The still end of a vacuum robot's floor roller: it holds the pin on which the roller turns, and keeps hair out of that bearing. Owners take the roller out by hand for cleaning.

- Datum: roller axis, at the roller's end face; distances outward.
- Pin: steel, 3 mm, knurled end, reaching 6.6 mm out. It must neither turn nor pull out.
- Housing wall: from 2.2 to 4.2 mm out at its foot, 5 mm below the axis, and leaning 0.6° toward the roller as it rises, with a slot 8.2 mm wide that is open below and closed 4.1 mm above the axis.
- Underneath, a removable guard's plate lies 7 mm below the axis.
- Free space outside the wall: to 9 mm out, 11 mm wide.
- The roller turns at 1,100 rpm; a jam pushes with up to 6 N.
- 30,000 a year.

I choose acetal because the cap stands right beside a turning face and may touch it; acetal slides without grease and is easily moulded.

An 8 mm square block fits the housing's slot with 0.2 mm of play. It can't turn, yet it drops out by hand once the guard is off. With the guard on, the cap stands on the plate, and the slot's closed top is 0.1 mm above the block.

In front of the block is a shield of 16 × 14 mm, 1.7 mm thick. It fills the space but for 0.3 mm at the roller and, as the wall leans in, 0.2 mm at the wall's foot and 0.07 mm at the shield's top, so hair finds little way to the bearing. Its lower edge is the foot that rests on the guard.

The pin's hole is blind, 6.3 mm deep and 2.92 mm wide, so that the knurl grips inside the block. The closed end sets the pin's depth. About 2.5 mm of acetal surround it at the thinnest places.

CAD program (CadQuery, mm):

```python
"""End cap. z runs outward along the roller's axis from the shield's inner face, which is 0.3 mm outside the roller's end face; y is up."""

import cadquery as cq

DRAFT = 0.6  # degrees, on the block's sides; the shield's edge and the pin's hole are straight
FLOOR_Z = 12
ROLLER_Z = 19
ROLLER_HALF = 72
HOOD_HALF = 74.2

CAP_BLOCK = 8

shield = (
    cq.Workplane("XY")
    .box(16, 7 - (FLOOR_Z - ROLLER_Z), HOOD_HALF - ROLLER_HALF - 0.5, centered=(True, False, False))
    .translate((0, FLOOR_Z - ROLLER_Z, 0))
    .edges("|Z")
    .fillet(1)
)
block = cq.Workplane("XY", origin=(0, 0, 1)).rect(CAP_BLOCK, CAP_BLOCK).extrude(7.5 - 1, taper=DRAFT)
pin_hole = cq.Workplane("XY").circle(2.92 / 2).extrude(6.3)

cap = (
    shield.union(block)
    .cut(pin_hole)
    .faces("<Z")
    .edges(cq.selectors.NearestToPointSelector((0, 0, 0)))
    .chamfer(0.3)
)

result = cap
```
